- Purpose: aims a sensor that watches for stair edges behind a reversing floor scrubber.
- Base: a 5 mm chassis plate, its top 240 mm above the floor, with two M5 threads 14 mm apart in a line. Screws are M5 × 8.
- Sensor: 15 g, a flat ABS block 12 mm thick, held by two M3 × 16 screws 25.4 mm apart. The midpoint between them lies 32 mm above the plate and, along the line of the threads, 17 mm beyond the nearer one.
- Aim: square to that line and 33° down. The sensor's screw line is square to its aim.
- The aim must survive vibration and knocks in cleaning.
- Damp place.
- 800 a year; one piece for both sides, which aim in mirrored directions.

Aim matters more than strength: one degree of tilt moves the spot on the floor by 272/sin² 33° × 0.0175 = 16 mm. So the angle is cut into the part and needs no adjusting. What is left is the play of the M3 screws in the sensor's 3.2 mm holes: 0.2/25.4 = 0.45°, or 7 mm on the floor. Within their play the screws hold the aim by friction alone, so all are secured against vibration: the two M5 screws with thread locker, the two M3 screws with a dry nylon patch on their thread, as liquid thread locker can crack the sensor's ABS.

It is a plain angle of 3 mm S235, 28 mm wide, laser cut, bent once and powder coated. The foot is 38 mm long with two 5.5 mm holes; two screws stop it from turning by more than their play, 0.5/14 = 2°, which moves the spot 15 mm sideways. The upright is 50 mm high and carries the sensor on its outer face.

The upright has four M3 threads, at ±6.9 mm across and ±10.7 mm in height round the sensor's midpoint. One diagonal tilts the sensor 33° one way, the other diagonal the other way, so the bracket only has to be turned round for the opposite side. The M3 × 16 screws pass the 12 mm sensor and fill the sheet's thread.

The part in CadQuery (millimetres):

```python
"""Rear drop bracket. It serves on either side, turned round."""

import math

import cadquery as cq

BASE_TOP = 235
PLATE = 5
SHEET = 3
SHEET_R = 4
DECK_Z = BASE_TOP + PLATE
DROP_TILT = 33
DROP_PITCH = 25.4
REAR_DROP_Z = 272
CLEAR = {3: 3.4, 4: 4.5, 5: 5.5, 6: 6.6, 8: 9}

REAR_DROP_FEET = [(x, 0) for x in (-17, -31)]

drop_height = REAR_DROP_Z - DECK_Z
top = drop_height + 18
tilt = math.radians(DROP_TILT)

bracket = (
    cq.Workplane("XZ")
    .polyline([(-38, 0), (0, 0), (0, top), (-SHEET, top), (-SHEET, SHEET), (-38, SHEET)])
    .close()
    .extrude(14, both=True)
    .edges(cq.selectors.NearestToPointSelector((-SHEET, 0, SHEET)))
    .fillet(SHEET_R)
    .edges(cq.selectors.NearestToPointSelector((0, 0, 0)))
    .fillet(SHEET_R + SHEET)
)

bracket = (
    bracket.copyWorkplane(cq.Workplane("YZ", origin=(0, 0, drop_height)))
    .rarray(DROP_PITCH * math.sin(tilt), DROP_PITCH * math.cos(tilt), 2, 2)
    .hole(3, 5)
)

bracket = (
    bracket.copyWorkplane(cq.Workplane("XY", origin=(0, 0, SHEET)))
    .pushPoints(REAR_DROP_FEET)
    .hole(CLEAR[5], 5)
)

result = bracket
```
